- A hard point through a thin solar panel. At launch a tie clamps this panel between a release unit and a second panel, and the panel's soft core must carry none of that force.
- Datum: the panel's back face, z = 0; plus points to the second panel.
- Panel: 6 mm thick, with a 17.2 mm hole.
- A ring from the front fills the hole and ends at z = -7.5; it has an M14 × 1 internal thread.
- Release unit: a 10.6 mm nose, bevelled 1.3 mm at 45 degrees, seats at z = -7.5.
- Second panel: its fitting meets this one at z = 4, with a 45 degree recess 13.2 mm wide.
- The tie's end, 6.6 mm across, is led through as the panels are folded; only its cut 2 mm cord is drawn out after release.
- 325 N of clamping and about 100 N sideways.
- 200 a year.

The clamping force must pass from metal to metal, so this is one turned sleeve with a seat at each end, in 6061.

At z = -7.5 the bore opens in a 1.3 mm bevel, a cup for the release unit's nose. At z = 4 a 24 mm flange meets the second panel's fitting, and a cone 13 mm wide and 1.5 mm high enters its recess. The two seats take the sideways load.

The bore is 8 mm, which lets the tie's end pass with 0.7 mm all round. The thinnest wall is the tip of the cone, 1 mm, but the clamping force passes beside it, through the flange. The rim round the cup, 10.6 mm inside and 12.8 mm outside, is 1.1 mm, and the nose's bevel stretches it. Without friction 325 N / 2π is a pull of 52 N round the rim; over the 2.3 mm² of metal beside the bevel that is 23 MPa, about a tenth of the yield strength of 6061-T6.

The flange spreads over the back skin, and the M14 × 1 thread draws the front ring against it. The fitting is held even if its adhesive lets go.

The part in CadQuery (millimetres):

```python
"""Tie cone. In the inner panel: a cup for the release unit's nose, a cone for the outer panel, and a bore that the tie's end passes."""

import cadquery as cq

SKIN = 0.5
CORD_WAY = 8
KNIFE_NOSE = (10.6, 4)
CORE = 5
HINGE_OFFSET = 7
EYELET_FLANGE = 24
EYELET_CONE = 13
EYELET_THREAD = 14
EYELET_RIM = 1.5
PANEL_FACE = CORE / 2 + SKIN
LEAD_IN = 0.4

TIE_CONE = (KNIFE_NOSE[0] - CORD_WAY) / 2
EYELET_END = -2 * PANEL_FACE - EYELET_RIM

top, rim, way = HINGE_OFFSET - PANEL_FACE, EYELET_CONE / 2, CORD_WAY / 2


def eyelet(*inside):
    """Its flange lies on the panel's back, z = 0, and its thread takes the collar. Folded, release unit, eyelet and eyelet bear on each other, and the tie squeezes no panel."""
    shank = EYELET_THREAD / 2
    flange = EYELET_FLANGE / 2
    profile = [
        (shank - 0.6, EYELET_END),
        (shank, EYELET_END + 0.6),
        (shank, -1.6),
        (shank - 0.7, -1.6),
        (shank - 0.7, 0),
        (flange, 0),
        (flange, top - LEAD_IN),
        (flange - LEAD_IN, top),
        *inside,
    ]
    return cq.Workplane("XZ").polyline(profile).close().revolve(360, (0, 0, 0), (0, 1, 0))


result = eyelet(
    (rim, top),
    (rim - 1.5, top + 1.5),
    (way, top + 1.5),
    (way, EYELET_END + TIE_CONE),
    (way + TIE_CONE, EYELET_END),
)
```
